The right side of a robot's forearm has an open bay with two wrist motors in it. We want a lid that keeps dust out, follows the arm's outline and can be painted. 200 a year, with cheap tooling.

x runs forward from the elbow, z up from the forearm axis, r right of it, in mm.
- The bay's rim is at r 92, and the bay begins at x 246. The arm is 70 high each way as far as x 405, then tapers to 58 at its end, x 508.
- M4 threads, 9 deep, in the rim: x 262 at z ±65.5, x 424 at z ±63.5, x 490 at z ±55.5.
- The motors and their flange stand out to r 118 between x 290 and 405, z ±61. The flange is a sand casting; its sides lean in to z ±60.2 at r 118, and its outer edge is rounded by 2. The motors' edges are rounded by 5.
- From there a neck, z ±45 and out to r 105, runs forward and leaves through the arm's front end.

Spatter falls on it; nothing else loads it.

The motors stand 26 mm proud of the rim, so a flat sheet won't close the bay. A sand casting in A356 gives a low lid with a raised hump, from a simple pattern with no core.

The inside is milled from the back, where clearances matter. The pocket over the motors goes to r 119.2, which leaves 1.2 mm above them and 3.3 mm of metal. Over the neck it goes to r 106 and runs out through the front end, where the neck leaves. Cutting these pockets gives thinner, surer walls than the sand would.

Above r 117 the motors' pocket narrows to z ±61. A step at z ±60 would leave only 0.05 mm beside the flange's rounded edge, less than a sand casting varies, so the lid might not sit down on the rim. At z ±61 there is about 1 mm, and 2.7 mm of metal stays at the hump's shoulder.

The bare casting wouldn't keep dust out where the neck leaves: 1 mm is open above the neck and 3.5 mm on each side. So soft silicone foam is glued into the pocket's front end after painting, 2 mm thick above the neck and 6 mm beside it.

Below the rim, the arm's own gap beside the neck is at least 5 mm wide, and about 11 mm below r 61, where only the neck's narrower foot stands. The lid can't reach it, and without foam there dust still gets in. The forearm's designer is asked for the same foam in that gap, 8 mm thick beside the neck and 15 mm beside the foot. It should stand 2 mm proud of the rim, so that the lid's foam presses on it.

The edge follows the arm's taper. The six screws sit close to it, outside the bay. Each head lies in a 9 mm slot that is open to the edge, on 6 mm of metal, so an M4 x 14 uses 8 mm of the 9 mm thread. The open slots let the cutter come in from the side, and they don't collect spatter as closed bores would.

The part in build123d (millimetres):

```python
"""Forearm cover."""

import math
from functools import cache
from build123d import *

STOCK = 3
FOREARM_ROWS = [(169, 60, 60, 60), (196, 63, 72, 64), (240, 63, 95, 70), (405, 62, 95, 70), (508, 56, 95, 58)]
BEAM_RIM = 92
BEAM_END = 505
BEAM_SCREWS = [(x, s * z) for x, z in ((262, 65.5), (424, 63.5), (490, 55.5)) for s in (1, -1)]
NECK_FACE = 105
CLEAR = {3: 3.4, 4: 4.5, 5: 5.5, 6: 6.6, 8: 9, 10: 11, 12: 13.5, 16: 17.5}
SIDE = Plane.XZ
PLAN = Plane.XY
SUB = Mode.SUBTRACT
DOWN = (Align.CENTER, Align.CENTER, Align.MAX)


def spots(plane, level, points=((0, 0),), back=False):
    """Places on a face that lies at that level of the plane, with Z out of the face: along the plane's normal, or back against it."""
    return [plane.location * Location((u, v, level), (180 * back, 0, 0)) for u, v in points]


def raised(places, height):
    return [place * Pos(0, 0, height) for place in places]


def outline(corners):
    """A face through corners (u, v) or (u, v, radius)."""
    points, ends = [Vector(c[0], c[1]) for c in corners], []
    for k, corner in enumerate(corners):
        p, radius = points[k], corner[2] if len(corner) > 2 else 0
        a, b = (points[k - 1] - p).normalized(), (points[(k + 1) % len(points)] - p).normalized()
        half = math.radians(a.get_angle(b)) / 2
        ends.append((p + a * (radius / math.tan(half)), p + (a + b).normalized() * (radius / math.sin(half) - radius), p + b * (radius / math.tan(half))) if radius else (p,))
    edges = []
    for here, following in zip(ends, ends[1:] + ends[:1]):
        if len(here) == 3:
            edges.append(Edge.make_three_point_arc(*here))
        if (following[0] - here[-1]).length > 1e-6:
            edges.append(Edge.make_line(here[-1], following[0]))
    face = Face(Wire(edges))
    return face if face.normal_at().Z > 0 else -face


def oblong(u0, u1, v0, v1, radius=0):
    return outline([(u0, v0, radius), (u1, v0, radius), (u1, v1, radius), (u0, v1, radius)])


def centred(size, at=(0, 0), radius=0):
    return oblong(at[0] - size[0] / 2, at[0] + size[0] / 2, at[1] - size[1] / 2, at[1] + size[1] / 2, radius)


def prism(face, start, end, plane=PLAN, mode=Mode.ADD):
    """Extrudes a sketch between two levels of the plane."""
    return extrude(plane.offset(start) * face, end - start, dir=plane.z_dir, mode=mode)


def lofted(sections, plane=PLAN, ruled=True):
    """A solid through sketches (level, face)."""
    return Solid.make_loft([(plane.offset(level) * face).outer_wire() for level, face in sections], ruled)


def holes(places, diameter, depth, above=0):
    with Locations(*raised(places, above)):
        Cylinder(diameter / 2, depth + above, align=DOWN, mode=SUB)


def slot(size, at=(0, 0)):
    return centred(size, at, min(size) / 2 - 1e-9)


def beam_half(x):
    (x0, *_, h0), (x1, *_, h1) = FOREARM_ROWS[-2:]
    return min(h0, h0 + (h1 - h0) * (x - x0) / (x1 - x0))


@cache
def forearm_cover_body():
    edge = lambda x, less: beam_half(x) - less
    plan = lambda x0, x1, less: outline([(x0, -edge(0, less), 8), (405, -edge(0, less), 60), (x1, -edge(x1, less), 6), (x1, edge(x1, less), 6), (405, edge(0, less), 60), (x0, edge(0, less), 8)])
    end = BEAM_END + STOCK
    with BuildPart() as body:
        add(lofted([(BEAM_RIM - 2.5, plan(238.2, end - 0.2, 0.2)), (BEAM_RIM, plan(238, end, 0)), (NECK_FACE + 1, plan(246, end - 0.5, 0.5)), (NECK_FACE + 4.5, plan(252, BEAM_END, 3))], SIDE))
        add(lofted([(NECK_FACE, oblong(250, 440, -65.6, 65.6, 16)), (118, oblong(274, 418, -65.2, 65.2, 12)), (122.5, oblong(282, 411, -62, 62, 10))], SIDE))
    return body.part


with BuildPart() as cover:
    add(forearm_cover_body())
    prism(oblong(200, 520, -80, 80), 80, BEAM_RIM, SIDE, SUB)
    prism(oblong(285, 408, -62, 62, 8), 80, 117, SIDE, SUB)
    prism(oblong(286, 407, -61, 61, 7), 80, 119.2, SIDE, SUB)  # about 1 clear of the motor flange's rounded edge
    prism(oblong(400, 520, -48.5, 48.5), 80, NECK_FACE + 1, SIDE, SUB)  # the neck leaves here; foam glued into the front end keeps dust out
    for x, z in BEAM_SCREWS:  # the heads' seats are open to the edge
        prism(slot((9, 29), (x, z + math.copysign(10, z))), BEAM_RIM + 6, 130, SIDE, SUB)
    holes(spots(SIDE, BEAM_RIM + 6, BEAM_SCREWS), CLEAR[4], 6)

result = cover.part
```
